Small motor driver boards on an airship need a housing that one person can mount with two screws and wire from the side.

- Board: 80 x 56 x 1.6 mm, with four 3.2 mm holes on 72 x 48 mm. Soldered pins stand out below it.
- Plugs go in level with the board through both long sides, centred 3.5 mm above it, within the middle 62 mm of each side.
- A separate lid clamps the board. Its four 2.9 mm tapping screws pass through the board's holes and end 7.5 mm below the board's top.
- Mounting surface: two M4 threads 104 mm apart, on the box's long centre line.
- Load: its own weight and the pull of the cables.
- -70 to +50 °C, thin air, frost.
- Ten a year.

Ten boxes a year don't pay for a mould, so the box is printed in PA12 powder, which also forms the bosses and side openings in one go.

The shell is 92 x 68 x 25 mm with 2 mm walls, which leaves 4 mm round the board. Four 7 mm bosses hold the board 7 mm above the base, so its pins have 5 mm of room over the floor. The bosses have 2.3 mm pilot holes. With the board on top, the screws bite nearly 6 mm deep.

Each long side has an opening 64 x 13 mm. It starts just under the board's top face and spans all the plugs. Two ears, 3 mm thick and 14 mm wide, carry 4.5 mm holes 104 mm apart. They lie outside the walls, so the box can be screwed down before the board goes in.

The part in OpenSCAD (millimetres):

```openscad
// Driver box.

$fn = 96;

AXIS_BOARD_HOLES = [72, 48];
BOX = [92, 68, 25];
BOX_WALL = 2;
BOX_BOSS_Z = 7;
BOX_EAR_X = 52;
BOX_SLOT = [64, 13];
BOX_SLOT_Z = 14.5;
CLEAR_4 = 4.5;
eps = 0.01;

function corners_of(length, width, x = 0, y = 0) =
    [for (i = [-1, 1], j = [-1, 1]) [x + i * length / 2, y + j * width / 2]];

BOX_EARS = [[-BOX_EAR_X, 0], [BOX_EAR_X, 0]];
BOARD_SCREWS = corners_of(AXIS_BOARD_HOLES[0], AXIS_BOARD_HOLES[1]);

module rounded_rectangle(length, width, r) {
    offset(r = r)
        square([length - 2 * r, width - 2 * r], center = true);
}

module shell() {
    difference() {
        union() {
            linear_extrude(BOX[2])
                rounded_rectangle(BOX[0], BOX[1], 6);
            linear_extrude(3)
                hull()
                    for (p = BOX_EARS)
                        translate(p) circle(d = 14);
        }
        translate([0, 0, BOX_WALL])
            linear_extrude(BOX[2])
                rounded_rectangle(BOX[0] - 2 * BOX_WALL, BOX[1] - 2 * BOX_WALL, 4);
    }
}

module driver_box() {
    difference() {
        union() {
            shell();
            for (p = BOARD_SCREWS)
                translate(p) cylinder(r = 3.5, h = BOX_BOSS_Z);
        }
        for (p = BOARD_SCREWS)
            translate([p[0], p[1], -eps])
                cylinder(r = 1.15, h = BOX_BOSS_Z + 2 * eps);
        for (p = BOX_EARS)
            translate([p[0], p[1], -eps])
                cylinder(d = CLEAR_4, h = 3 + 2 * eps);
        // the plugs go in through both sides
        translate([0, 0, BOX_SLOT_Z])
            rotate([90, 0, 0])
                linear_extrude(2 * BOX[1], center = true)
                    rounded_rectangle(BOX_SLOT[0], BOX_SLOT[1], 2);
    }
}

driver_box();
```
